Each drone propeller is balanced after bonding, by a small weight in each blade tip. The pocket is round, 5.3 mm in diameter and 8 mm deep, open at the tip; its mouth lies 335.5 mm from the axis. The weight sits on the pocket's floor and must stay there.

One weight must be able to correct up to 150 g mm, and the fitter must be able to trim it by hand to within 8 g mm. Top speed is 2,190 rpm, outdoors and sometimes in rain. 800 a year.

Correction per millimetre of length sets the size. A 5 mm brass rod weighs 0.167 g/mm and sits about 330 mm out, so each millimetre is worth 55 g mm. A 4 mm piece gives 220 g mm, enough for the 150 asked with some to spare. The 8 g mm tolerance is then 0.15 mm of length, which a file can hit.

Brass C360 files cleanly, does not rust, and is dense enough to leave half the pocket's depth free. The piece is simply sawn from rod and tumbled; its final length is found in balancing, so a closer cut would be wasted.

At 2,190 rpm it pulls outward with 0.67 g × 0.33 m × (229 rad/s)² = 12 N. Spread over the 63 mm² of its side, that is 0.2 MPa, so it is simply bonded in.

The part in CadQuery (millimetres):

```python
"""Trim weight, from the pocket's floor at z = 0 outward along the blade. A propeller's two halves are paired by their static moment to 1%, and bonded round a waxed mandrel,
which casts the hub's centring recess true. Each propeller is then balanced on the rotor bell of its own motor
to G6.3, 8 g mm: a millimetre of weight is 55 g mm, and the heavy blade's is filed down before both are bonded in."""

import cadquery as cq

SPAR_D = 5
TRIM_L = 4

weight = cq.Workplane("XY").circle(SPAR_D / 2).extrude(TRIM_L)

result = weight
```
